- Closes the right end of a control console that swings out from a cabinet, and carries the console's hinges.
- Datum: the console's lower front edge; sizes run back, then up.
- The console is a folded 2 mm steel sheet, its bends 4 mm round outside. Its outside runs through (0, 0), (0, 21), (72, 161) and (72, 525) mm, then back along the top. Its end is cut square.
- Closed, the console's rear meets a cabinet flange 185 mm back, 35 mm wide, reaching inward from the outer side face.
- Two weld-on hinge leaves, 20 x 40 mm, lie on the outer face, 162 to 182 mm back, starting 78 and 448 mm up.
- The console weighs about 12 kg, centred 320 mm from the hinge axis. The hinges are 370 mm apart.
- An earthing stud stands on the inner face at (125, 318) mm.
- The cabinet leaves 2 mm below and 4 mm above.
- Indoors, in oil mist. 200 a year.

The console's folds all run across its width, so its ends stay open. A flat plate cut to the kinked profile closes this one, with a single bend of its own.

Sharp corners at (0, 0) and (72, 525) would stand 4 x (1.414 - 1) = 1.7 mm proud of the console's rounded bends, where they can cut a hand. So both corners of the plate are rounded by 4 mm, like the bends.

It is 2 mm DC01, as thick as the console it is welded to. Laser and press brake need no tool of their own for 200 a year.

The hinges set the loading. The console's weight pulls the upper leaf outward and pushes the lower one in with 12 x 9.81 x 320 / 370 = 102 N, nearly square to the sheet. The leaves sit close to the rear edge, where a bare 2 mm sheet would flex. That edge is therefore folded inward by 16 mm over the full height of 525 mm.

The fold also gives the closed console a flat face to rest on, well within the cabinet's 35 mm flange.

Hinge leaves and earthing stud are welded on before powder coating. The stud is masked, so that its contact stays bare.

The model, in build123d:

```python
"""Console cheek right. The origin is on the floor, at the middle of the cabinet's width: the brief's datum lies at y = 0, z = 1082, and the outer face at x = 305."""

from build123d import *

UP = (0, 0, 1)
RIGHT = (1, 0, 0)
BACK = (0, 1, 0)
AXES = {"X": RIGHT, "Y": BACK, "Z": UP}
SKIN = 2
CAB_HALF = 305
CAB_INNER = CAB_HALF - SKIN
CONSOLE_FACE, CONSOLE_BACK, CONSOLE_TOP, DESK_TOP, DESK_EDGE, CONSOLE_BOTTOM = 72, 185, 1607, 1243, 1103, 1082
CONSOLE_RETURN = 16


def across(axis, at):
    """The sketch plane square to an axis: (y, z) across X, (x, z) across Y, (x, y) across Z."""
    return {"X": Plane.YZ.offset(at), "Y": Plane.XZ.offset(-at), "Z": Plane.XY.offset(at)}[axis]


def run(sketch, axis, span, mode=Mode.ADD):
    extrude(sketch.sketch, amount=max(span) - min(span), dir=AXES[axis], mode=mode)


def prism(axis, points, span, mode=Mode.ADD, radius=0):
    with BuildSketch(across(axis, min(span))) as outline:
        Polygon(*points, align=None)
        if radius:
            fillet(outline.vertices(), radius)
    run(outline, axis, span, mode)


def fold(axis, points, t, span, radius=0):
    """Bent sheet along an axis. The points follow one face, the metal lies to their left, and each bend has an inner radius of t, if no other is given."""
    near = [Vector(*p) for p in points]
    ways = [(b - a).normalized() for a, b in zip(near, near[1:])]
    lefts = [Vector(-w.Y, w.X) for w in ways]
    far = [p + (a + b) * (t / (1 + a.dot(b))) for p, a, b in zip(near, [lefts[0], *lefts], [*lefts, lefts[-1]])]
    with BuildSketch(across(axis, min(span))) as outline:
        Polygon(*[(p.X, p.Y) for p in near + far[::-1]], align=None)
        for k in range(1, len(near) - 1):
            outer, inner = (near[k], far[k]) if ways[k - 1].cross(ways[k]).Z > 0 else (far[k], near[k])
            fillet(outline.vertices().sort_by_distance(inner)[0], radius or t)
            fillet(outline.vertices().sort_by_distance(outer)[0], (radius or t) + t)
    run(outline, axis, span)


CONSOLE_SECTION = [(CONSOLE_FACE, CONSOLE_TOP), (CONSOLE_FACE, DESK_TOP), (0, DESK_EDGE), (0, CONSOLE_BOTTOM)]


def console_cheek():
    back = CONSOLE_BACK - 2 * SKIN
    prism("X", [(back, CONSOLE_TOP), *CONSOLE_SECTION, (back, CONSOLE_BOTTOM)], (CAB_INNER, CAB_HALF))
    fold("Z", [(CAB_HALF, CONSOLE_BACK - 10), (CAB_HALF, CONSOLE_BACK), (CAB_HALF - CONSOLE_RETURN, CONSOLE_BACK)], SKIN, (CONSOLE_BOTTOM, CONSOLE_TOP))


with BuildPart() as cheek:
    console_cheek()
    corners = [cheek.edges().filter_by(Axis.X).sort_by_distance(Vector(CAB_HALF, *corner))[0] for corner in (CONSOLE_SECTION[0], CONSOLE_SECTION[-1])]
    fillet(corners, 2 * SKIN)  # as round as the console's bends, so that no corner stands proud

result = cheek.part
```
